- Keeps a window pane from falling inward in a lantern, and can be opened again to change the pane.
- The pane is 2 mm thick and cut to ±1 mm. It may stand up to 0.5 mm off the steel frame behind it.
- Distances are from the edge of the frame's opening. The pane's edge lies 10.6 mm from it on the wall rails and 12.5 mm on the door. The pane needs free room beyond that edge: about 2 mm on the rails, and 1 mm on the door, where it has as much on the far side.
- On the door, an upright rim stands 14.8 mm from the opening's edge, so everything must fit inside that.
- The pane goes in after the frame is painted, through the side on which this part holds it.
- Load: the pane leaning or rattling. On the door, the pane also settles onto the lowest of these parts, which carries its 108 g. Temperature up to 100 °C.
- Twelve per lantern, 12,000 a year.

The pane arrives last, so the part must let it in and then close by hand. A strip of soft steel does that without a screw or spring: DC01, 0.46 mm thick and 10 mm wide, which a thumb or a blunt tool can fold.

The foot is 13 mm long, room for a spot-welding electrode, and lies flat on the frame under the glass. It fits inside the door's rim. The strip then turns past the pane's edge, leaving 2 mm of room on the rails and 1 mm on the door, and a 6 mm finger is pressed down on the inner face. On the rails it laps the glass by about 4 mm, and still by 3 mm on a pane cut 1 mm short. The door's pane stands on the turn of the lowest tab: 1.1 N, at most 2.2 mm out from the foot, bends the strip to about 7 MPa, and DC01 yields at 140 MPa or more.

This is the one number in the lantern that pays for a die. The tab is stamped and bent once there, tumbled, welded and painted with its finger standing straight out. The last fold is made on the glass and may craze the paint.

CAD program (CadQuery, mm):

```python
"""Glass tab, drawn shut. Its foot lies under the pane; its finger stands straight out until the pane is in, and is then pressed down on the glass.

The frame's face is at y = 0, and the opening lies toward -z. z = 0 is the inside of the turn past the pane's edge:
12.5 mm from the opening's edge on the wall rails, and 13.5 mm on the door.
"""

import cadquery as cq

SOFT_T, SOFT_R = 0.46, 0.5                  # glass tabs
GLASS = 2
TAB_W, TAB_FOOT, TAB_FINGER = 10, 13, 6     # the foot takes a 13 mm electrode, and on the wall rails ends flush with the opening's edge

bend = SOFT_R + SOFT_T                      # outer radius of the folds
across = SOFT_T + GLASS + SOFT_T

result = (
    cq.Workplane("YZ")
    .moveTo(0, SOFT_T - TAB_FOOT)
    .lineTo(0, SOFT_T - bend)
    .tangentArcPoint((bend, bend))
    .lineTo(across - bend, SOFT_T)
    .tangentArcPoint((bend, -bend))
    .lineTo(across, -TAB_FINGER)
    .lineTo(across - SOFT_T, -TAB_FINGER)
    .lineTo(across - SOFT_T, -SOFT_R)
    .tangentArcPoint((-SOFT_R, SOFT_R))
    .lineTo(SOFT_T + SOFT_R, 0)
    .tangentArcPoint((-SOFT_R, -SOFT_R))
    .lineTo(SOFT_T, SOFT_T - TAB_FOOT)
    .close()
    .extrude(TAB_W / 2, both=True)
)
```
